Heel strike in a prosthetic foot brings 1,533 N at every step, and this part softens it between keel and sole, sealed in foam, in 5,000 feet a year. Seen from the ankle bolt, the keel's tail reaches 64 mm back and ends in an arc of 24 mm radius; its underside is 22 mm above the ground at 24 mm back and rises from there at 10 degrees, over a sole whose level inner face is at 12 mm. A metal flange on the bolt reaches 24 mm back and moves down with the keel, so it must stay free.

The keel and sole aren't parallel, so the cushion is a wedge: 10.5 mm thick in front and about 17 mm at the back, where the heel lands first and more travel helps.

In plan it is 46 mm wide and runs from 27 to 63 mm behind the bolt, with a round back of 23 mm radius. That follows the keel's tail 1 mm inside its edge, and leaves 3 mm in front to the bolt's flange. The area is about 1,430 mm², so a step gives 1.1 MPa.

Natural rubber of 40 Shore A has a modulus of about 1.5 MPa, which a block of this shape, cemented on both faces, raises to about 2.9 MPa. In proportion, 1.1 MPa would squeeze it by over a third; as rubber stiffens on the way, rather more than a quarter is likely. The feel is to be tried by wearers. A sloping block can't be die-cut from sheet, so it is transfer moulded. The mould parts at the flat underside, where the sprue is trimmed and buffed flush for cementing.

CAD program (CadQuery, mm):

```python
"""Heel cushion."""

from math import radians, tan
import cadquery as cq

LEDGE_Z = 52
HEEL_HEIGHT = 10
SOLE_T = 2
TAIL_R = 24
KEEL_TAIL_X = 64
BELLY_Z, BELLY_X = 22, (-26, 24)                  # flat for the bolt plate
TAIL_SLOPE = 10                                   # its underside rises over the heel cushion
CUSHION_X, CUSHION_R = 27, 23                     # its front; its back follows the keel's tail
TAIL_MIDDLE_X = KEEL_TAIL_X - TAIL_R


def tail_z(x):
    return BELLY_Z + (x - BELLY_X[1]) * tan(radians(TAIL_SLOPE))


base = HEEL_HEIGHT + SOLE_T

# A wedge of rubber, 40 Shore A, which fills the heel under the keel's tail and takes the heel strike
under_tail = (
    cq.Workplane("XZ")
    .polyline([(0, 0), (KEEL_TAIL_X, 0), (KEEL_TAIL_X, tail_z(KEEL_TAIL_X)), (0, tail_z(0))])
    .close()
    .extrude(TAIL_R, both=True)
)
cushion = (
    cq.Workplane("XY", origin=(0, 0, base))
    .moveTo(CUSHION_X, -CUSHION_R)
    .lineTo(TAIL_MIDDLE_X, -CUSHION_R)
    .threePointArc((TAIL_MIDDLE_X + CUSHION_R, 0), (TAIL_MIDDLE_X, CUSHION_R))
    .lineTo(CUSHION_X, CUSHION_R)
    .close()
    .extrude(LEDGE_Z)
    .intersect(under_tail)
)

result = cushion
```
